This is the fin on the back of a 3 m flying dolphin, a helium blimp for exhibition halls. It is there for the look, so the outline must read as a dolphin's from both sides. It carries only slow air, up to 1.5 m/s, and the odd knock.

Datum: the front end of the fin's root, on the hull's back; x runs aft, z up.

- The back falls in straight pieces, through x 220, z -5.5 to x 328, z -16.3.
- Angle feet hold the fin from both sides at x 125 and x 275. Each is 24 mm wide at the skin and 30 mm high.
- A carbon strip 3 × 1 mm and 190 mm long stiffens the fin. It stands upright at x 275, its lower end at z -7.6, and must not stand proud of the fin's faces.

Keep it as light as you can; it sits high on a craft that must stay upright. 30 a year.

At 1.5 m/s the air presses with only 0.5 × 1.2 × 1.5² = 1.35 Pa, so stiffness against handling decides, not strength. A flat fin of 1 mm foam sheet is enough with the carbon strip in it. A hollow, shaped fin would look fuller but would weigh more, high up.

- The outline is one smooth curve that leans aft. It rises about 230 mm above the back, and its tip overhangs the rear of the root.
- The root follows the back's straight pieces, so the foam meets the skin without a gap and the feet need not bridge one.
- A slot of 3 × 190 mm goes right through the sheet. The strip is as thick as the foam and lies flush on both faces, so the feet at x 275 lie flat over it. The slot starts 3.4 mm above the root, which leaves the edge whole.

The sheet is cut by a knife that follows the drawing; 30 a year do not pay for a die. The edges stay square.

The part in FreeCAD (millimetres):

```python
"""Dorsal fin, drawn flat: x runs aft, y up. The datum, the front end of the root, lies at x 1150, y 687.6."""

import FreeCAD as App
import Part
from FreeCAD import Vector

HULL = [(240, 260, 172), (300, 273, 203), (375, 288, 233), (465, 300, 261), (590, 313, 290), (740, 324, 314), (920, 335, 334),
        (1130, 344, 344), (1370, 347, 335), (1630, 349, 307), (1900, 356, 264), (2190, 346, 223), (2430, 319, 184), (2625, 281, 148)]
FILM = 0.06
BOND = 0.05  # layer of polyurethane adhesive under whatever is stuck to the film; it peels at 2 N/mm
FOAM = 1
DORSAL_LEAD = [(1150, 686), (1229, 752), (1323, 831), (1400, 881), (1465, 903), (1500, 897), (1513, 876)]
DORSAL_TRAIL = [(1490, 842), (1467, 803), (1461, 745), (1478, 672)]
DORSAL_TAB_XS = (1275, 1425)
DORSAL_RIB_FROM, DORSAL_RIB_LONG, DORSAL_RIB_WIDE = 680, 190, 3  # a flat strip, let in flush between the rear tabs


def ring_at(x, rings=HULL):
    """Height of the centre and radius at x."""
    a, b = next((a, b) for a, b in zip(rings, rings[1:]) if x <= b[0] or b is rings[-1])
    return tuple(p + (q - p) * (x - a[0]) / (b[0] - a[0]) for p, q in zip(a[1:], b[1:]))


back = lambda x: Vector(x, sum(ring_at(x)) + FILM / 2 + BOND, 0)
nose, heel = back(DORSAL_LEAD[0][0]), back(DORSAL_TRAIL[-1][0])

edge = Part.BSplineCurve()
edge.interpolate([nose] + [Vector(x, y, 0) for x, y in DORSAL_LEAD[1:] + DORSAL_TRAIL[:-1]] + [heel])
root = Part.makePolygon([nose] + [back(x) for x, _, _ in HULL if nose.x < x < heel.x] + [heel])
profile = Part.Face(Part.Wire(root.Edges + [edge.toShape()]))

fin = profile.extrude(Vector(0, 0, FOAM / 2)).fuse(profile.extrude(Vector(0, 0, -FOAM / 2)))
rib = Part.makeBox(DORSAL_RIB_WIDE, DORSAL_RIB_LONG, FOAM,
                   Vector(DORSAL_TAB_XS[1] - DORSAL_RIB_WIDE / 2, DORSAL_RIB_FROM, -FOAM / 2))

result = fin.cut(rib).removeSplitter()
Part.show(result)
```
